A six-sided electrics cabinet stands on the deck of an indoor simulator, and this panel closes each of its three narrow sides, where two actuators' leads enter; 300 are needed a year. From the middle of its outer face at deck level, the side is 408.8 mm wide and upright to 200 mm, then leans 80 mm inward up to the lid at 303 mm, narrowing with its neighbours, which meet it at 120 degrees and offer M4 nuts behind it at 190.4 mm to each side, 50 and 150 mm up. The deck has M5 threads 186.4 mm to each side and 13 mm outside the face, the lid's M4 screws come down 100 mm to each side and 15 mm in from the top edge, M32 lead glands sit at 140 mm and 32 mm up, M4 wire clips at 100 mm and 174 mm up, and the panel must be earthed and removable from outside. A step 170 mm wide and 150 mm high stands on the deck before the panel's middle, from 32 mm outside the face.

A technician has to take this panel off with the machine standing, so every screw is driven from outside or above. The lid comes off first, for the top flange lies under it and the step leaves the foot only 10 mm to move outward; once its leads are freed, the panel lifts out. The foot therefore folds outward, 22 mm, over the deck's threads. The top folds inward, 26 mm, and carries two clinch nuts for the lid.

The panel bears only its leads' pull and a share of the lid, so 1.9 mm DC01 sheet is enough, with the folds as stiffeners. It is laser cut, folded with a 2 mm inside radius and powder coated; it needs no tool of its own.

The upright wall is 406.4 mm wide, which leaves a 1.2 mm seam at each side for coating and fold error. The sloping face tapers to keep that seam. The gland holes are 32.4 mm and the M4 holes 4.5 mm. A 4 mm hole at 140 mm across and 165 mm up takes a pressed earth stud. The coat is masked on the stud and on a 12 mm circle round it on the inner face, so that the earth lug bears on bare steel.

The part in CadQuery (millimetres):

```python
"""Short panel. Its origin is the middle of its outer face at deck level; x runs along it, y up and z inward."""

import math
import cadquery as cq

SHEET = 1.9
SHEET_R = 2
CLINCH = (5.4, 7.9, 2)
STUD_D = 4
CLEAR = {3: 3.4, 4: 4.5, 5: 5.5, 6: 6.6, 8: 9, 10: 11}
SIN60, TAN30 = math.sin(math.radians(60)), math.tan(math.radians(30))
CABINET_LONG, CABINET_SHORT, EAVE, CABINET_H, INSET = 440, 526, 200, 303, 80  # distances of the long and short faces from the axis
SLOPE = math.degrees(math.atan2(INSET, CABINET_H - EAVE))
SLOPE_L = math.hypot(INSET, CABINET_H - EAVE)
SHORT_HALF = (CABINET_LONG - CABINET_SHORT / 2) / SIN60
PANEL_FOOT, PANEL_TOP, SEAM = 22, 26, 1.2
FOOT_SCREW_OUT, LID_SCREW_IN, SCREW_END, TAB_SCREW_IN, TAB_SCREW_Z = 13, 15, 18, 14, (50, 150)
LID_SCREW_X = 100
LEAD_GLAND = (140, 32)
LEAD_GLAND_M = 32
WIRE_CLIP = (100, 174)
PANEL_EARTH = (140, 165)


def setback(angle, t, r):
    """From the corner of the outer skin back to the start of an inward bend."""
    return (r + t) * math.tan(math.radians(angle) / 2)


EAVE_BACK, TOP_BACK = setback(SLOPE, SHEET, SHEET_R), setback(90 - SLOPE, SHEET, SHEET_R)


def slope_half(half, v):
    """Half the width of a sloping face, v up from the eave."""
    return half - SEAM - v * INSET / SLOPE_L * TAN30


def panel():
    """Wall, foot, slope and top flange of one short side of the cabinet."""
    t, r, half = SHEET, SHEET_R, SHORT_HALF
    low, high = t + r, EAVE - EAVE_BACK
    eave, ridge = half - SEAM, slope_half(half, SLOPE_L) - 1

    wall = (
        cq.Workplane("XY")
        .moveTo(0, (low + high) / 2)
        .rect(2 * eave, high - low)
        .pushPoints([PANEL_EARTH])
        .circle(STUD_D / 2)
        .extrude(t)
    )

    foot_bend = (
        cq.Workplane("XZ", origin=(0, low, 0))
        .moveTo(0, t / 2)
        .rect(2 * eave, t)
        .revolve(90, (0, -r), (1, -r))
    )
    foot = (
        cq.Workplane("XZ")
        .moveTo(0, -(PANEL_FOOT + r) / 2)
        .rect(2 * eave, PANEL_FOOT - r)
        .pushPoints([(half - SCREW_END, -FOOT_SCREW_OUT), (SCREW_END - half, -FOOT_SCREW_OUT)])
        .circle(CLEAR[5] / 2)
        .extrude(-t)
    )

    eave_bend = (
        cq.Workplane("XZ", origin=(0, high, 0))
        .moveTo(0, t / 2)
        .rect(2 * eave, t)
        .revolve(SLOPE, (0, r + t), (1, r + t))
    )
    right = [(eave, EAVE_BACK), (slope_half(half, 18), 18), (ridge, SLOPE_L - TOP_BACK)]
    slope = (
        cq.Workplane(cq.Plane((0, EAVE, 0), (1, 0, 0), (0, -INSET, CABINET_H - EAVE)))
        .polyline(right + [(-x, v) for x, v in right[::-1]])
        .close()
        .extrude(t)
    )

    top_bend = (
        cq.Workplane("XY", origin=(0, CABINET_H, INSET + TOP_BACK))
        .moveTo(0, -t / 2)
        .rect(2 * ridge, t)
        .revolve(90 - SLOPE, (0, -r - t), (-1, -r - t))
    )
    tip = ridge - PANEL_TOP * TAN30
    top = (
        cq.Workplane("XZ", origin=(0, CABINET_H, INSET))
        .polyline([(ridge, TOP_BACK), (tip, PANEL_TOP), (-tip, PANEL_TOP), (-ridge, TOP_BACK)])
        .close()
        .pushPoints([(LID_SCREW_X, LID_SCREW_IN), (-LID_SCREW_X, LID_SCREW_IN)])
        .circle(CLINCH[0] / 2)
        .extrude(t)
    )

    return wall.union(foot_bend).union(foot).union(eave_bend).union(slope).union(top_bend).union(top)


glands = (
    cq.Workplane("XY")
    .pushPoints([(s * LEAD_GLAND[0], LEAD_GLAND[1]) for s in (-1, 1)])
    .circle(LEAD_GLAND_M / 2 + 0.2)
    .extrude(SHEET)
)
screws = (
    cq.Workplane("XY")
    .pushPoints([(s * x, z) for s in (-1, 1) for x, z in (WIRE_CLIP, *[(SHORT_HALF - TAB_SCREW_IN, z) for z in TAB_SCREW_Z])])
    .circle(CLEAR[4] / 2)
    .extrude(SHEET)
)

result = panel().cut(glands).cut(screws)
```
